Near the slow end of a micro servo's gear train, a double gear spins on a fixed 1 mm steel pin and carries up to 0.045 N m when the motor stalls. Measured up from its underside, a 13-tooth pinion (module 0.25, 25°, shifted +0.5) drives it below 1.65 mm, and it drives a 23-tooth wheel (module 0.4, 25°, shifted -0.4) from 1.75 to 4.75 mm; both turn on one axis, 6.02 mm from the pin. It rests on another gear's end face, 3.2 mm across, and a fixed boss lies above it at 4.95 mm. The train is greased, and 30,000 are needed a year.

Both neighbours share one axis, so the centre distance fixes the teeth: 48 - 13 = 35 on the wheel and 30 - 23 = 7 on the pinion.

Seven teeth at 25 degrees would be undercut without a shift of about 0.38, and the +0.4 that suits the mating wheel clears that. The pinion's root then lies at 1.04 mm radius, which leaves a 0.52 mm rim round the 1.04 mm bore.

The load decides the material. At 1.4 mm pitch radius, 0.045 N m is 32 N on a 3 mm face, for an estimated 60 MPa at the root, still to be tested. Glass-filled nylon is chosen for that, with wheel and pinion moulded as one.

The wheel sees only 10 N, so its face is 1.5 mm, and it passes 0.25 mm under the driven wheel. At 4.85 mm overall the gear has 0.1 mm of end float. The gate mark lies in a 0.2 mm deep well, outside the face that the gear rests on.

The model, in CadQuery:

```python
"""Third gear."""

import math
import cadquery as cq

COVER_H = 4.0
MIDDLE_H = 9.1
Z_MIDDLE = COVER_H
Z_TOP = Z_MIDDLE + MIDDLE_H
STAGES = [(0.2, 8, 48), (0.25, 10, 38), (0.25, 13, 35), (0.4, 7, 23)]  # module, pinion, wheel
TOOTH_FORMS = [(20, 0.6, 1.4, 0.6), (25, 0.4, 1.3, 0.7), (25, 0.5, 1.4, 0.6), (25, 0.4, 1.25, 0.7)]
TIP_CLEARANCE, ROOT_FILLET = 0.2, 0.25  # in modules; the centre play adds to the clearance
BACKLASH = 0.015  # off each tooth
FACES = [0.65, 0.95, 1.5, 3.0]  # of the wheels
GEAR_GAP = 0.25
RELIEF = 0.1
THRUST_H = 0.15
BORE_PLAY = 0.04
PIN_D = 1.0
WELL_D, WELL_DEPTH = 1.2, 0.2  # wells that keep the gate marks below the faces
WELL_RADII = [1.9, 3.4, 2.4, 3.4]  # in the four wheels, clear of what they rest on
Z_WHEELS = [Z_TOP + THRUST_H + sum(FACES[:k]) + k * GEAR_GAP for k in range(4)]
Z_THIRD_TOP = Z_WHEELS[3] + FACES[3] + RELIEF


def polar(radius, degrees):
    return radius * math.cos(math.radians(degrees)), radius * math.sin(math.radians(degrees))


def gear_outline(z, module, teeth, pressure_angle, shift, addendum, dedendum):
    """Involute spur teeth with fully rounded roots, the first one along +x."""
    alpha = math.radians(pressure_angle)
    base, tip, root = module * teeth / 2 * math.cos(alpha), module * (teeth / 2 + addendum), module * (teeth / 2 - dedendum)
    foot = root + ROOT_FILLET * module
    low = max(base, foot)
    middle_r = 0.6 * low + 0.4 * tip

    def flank(radius, middle, side):
        roll = math.acos(min(base / radius, 1))
        thickness = math.pi / 2 + 2 * shift * math.tan(alpha) - BACKLASH / module
        return polar(radius, middle + side * math.degrees(thickness / teeth + (math.tan(alpha) - alpha) - (math.tan(roll) - roll)))

    pitch = 360 / teeth
    outline = cq.Workplane("XY", origin=(0, 0, z)).moveTo(*flank(foot, 0, -1))
    for at in (k * pitch for k in range(teeth)):
        if foot < base:
            outline = outline.lineTo(*flank(base, at, -1))
        outline = (
            outline.threePointArc(flank(middle_r, at, -1), flank(tip, at, -1))
            .lineTo(*flank(tip, at, 1))
            .threePointArc(flank(middle_r, at, 1), flank(low, at, 1))
        )
        if foot < base:
            outline = outline.lineTo(*flank(foot, at, 1))
        outline = outline.threePointArc(polar(root, at + pitch / 2), flank(foot, at + pitch, -1))
    return outline.close()


def wheel_outline(stage):
    (module, _, teeth), (angle, shift, mate, addendum) = STAGES[stage], TOOTH_FORMS[stage]
    return gear_outline(0, module, teeth, angle, -shift, addendum, mate + TIP_CLEARANCE)


def pinion_outline(stage, z=0.0):
    (module, teeth, _), (angle, shift, addendum, mate) = STAGES[stage], TOOTH_FORMS[stage]
    return gear_outline(z, module, teeth, angle, shift, addendum, mate + TIP_CLEARANCE)


def gate_well(x, y):
    """The well round a pin gate in the face z = 0."""
    return cq.Workplane(obj=cq.Solid.makeCone(WELL_D / 2, WELL_D / 2 - WELL_DEPTH, WELL_DEPTH, pnt=cq.Vector(x, y, 0)))


stage = 2
height = Z_THIRD_TOP - Z_WHEELS[2]
shaft_d = PIN_D

bore = cq.Workplane("XY").circle((shaft_d + BORE_PLAY) / 2).extrude(height)

result = (
    wheel_outline(stage)
    .extrude(FACES[stage])
    .union(pinion_outline(stage + 1, FACES[stage]).extrude(height - FACES[stage]))
    .cut(bore)
    .edges(cq.selectors.NearestToPointSelector((0, 0, 0)))
    .chamfer(RELIEF)
    .cut(gate_well(WELL_RADII[stage], 0))
)
```
